Corner plate of a level conveyor loop that carries canisters in a drone dock. Origin on the pulley's axis, x and y along the two straights' outward directions, in mm.

- Two beams, 40 wide, rest on it. One is centred on x = 295 and ends at y = 0, the other is centred on y = 295 and ends at x = 0. Each is held by two M8 screws from below, 20 and 52 from its end.
- A curved rail of 295 radius joins them. It stands on a web, 12 thick and 80 high, that is welded on the plate. Two cheeks and two ribs, 6 thick, are welded on the plate too and tie it to the beams' inner sides.
- The pulley turns on a fixed axle with an M16 stud and a 32 collar. The belt pulls it inward along the diagonal with up to 2.8 kN, 52 above the plate.
- The belt must be tightened here by about 2.5 either way.
- One plate in each loop holds an M12 x 1 switch at 79.4, 129.6.
- 90 a year.

The axle stands on its stud like a mast: 2.8 kN × 52 mm = 146 N m goes into the plate. In 10 mm S235, a strip 100 mm wide less the slot's 16.5 mm across the pull has a section modulus of 1,390 mm³, which gives 105 MPa.

The outline follows the job. A quarter disc of 320 mm radius lies under the curved rail, and 70 mm tabs reach under both beams and take their two screws each.

The axle's hole is a slot, 22 x 16.5 mm at 45°, so the pulley slides outward along the diagonal and tightens both strands together. That gives the 16 mm stud 3 mm either way.

Every plate has the switch's thread, though one in three uses it, so a single drawing covers all. The laser cuts the plate, and only the M12 x 1 hole is drilled and tapped.

CAD program (CadQuery, mm):

```python
"""Idler plate."""

import math
import cadquery as cq

LOOP_A, LOOP_B, LOOP_R = 2640, 2035, 295  # the straights, and the curves' radius
CORNER_T, CORNER_TAB, CORNER_R, CORNER_BOLTS = 10, 70, 320, (20, 52)
LOOP_TEETH = 80
LOOP_PITCH = 10
DOG_Y = 143
CORNER_ARC = LOOP_TEETH * LOOP_PITCH / 4
CARRIER_PITCH = (2 * (LOOP_A + LOOP_B) + 4 * CORNER_ARC) / 7  # along the belt, so that one step brings the next carrier to the station
CORNER_STOP = 90 * (CARRIER_PITCH - LOOP_A / 2) / CORNER_ARC  # degrees into the curve


def polar(radius, degrees):
    return radius * math.cos(math.radians(degrees)), radius * math.sin(math.radians(degrees))


CORNER_HOLES = [spot for reach in CORNER_BOLTS for spot in ((LOOP_R, -reach), (-reach, LOOP_R))]
LOOP_SWITCH = polar(LOOP_R - DOG_Y, CORNER_STOP)


def corner_plate():
    """About the curve's centre, with the curve between +x and +y."""
    return (
        cq.Workplane("XY")
        .moveTo(CORNER_R, -CORNER_TAB)
        .lineTo(CORNER_R, 0)
        .threePointArc(polar(CORNER_R, 45), (0, CORNER_R))
        .lineTo(-CORNER_TAB, CORNER_R)
        .lineTo(-CORNER_TAB, -CORNER_TAB)
        .close()
        .extrude(-CORNER_T)
        .edges("|Z").edges("<(1,1,0)").fillet(20)
        .edges("|Z").edges("<(1,-1,0) or >(1,-1,0)").fillet(8)
        .faces(">Z").workplane(origin=(0, 0, 0))
        .pushPoints(CORNER_HOLES).hole(9)
        .pushPoints([LOOP_SWITCH]).hole(12)  # M12 x 1 for the index switch
    )


plate = (
    corner_plate()
    .pushPoints([(0, 0)])
    .slot2D(22, 16.5, 45)
    .cutThruAll()  # the axle slides outward to tighten the belt
)

result = plate
```
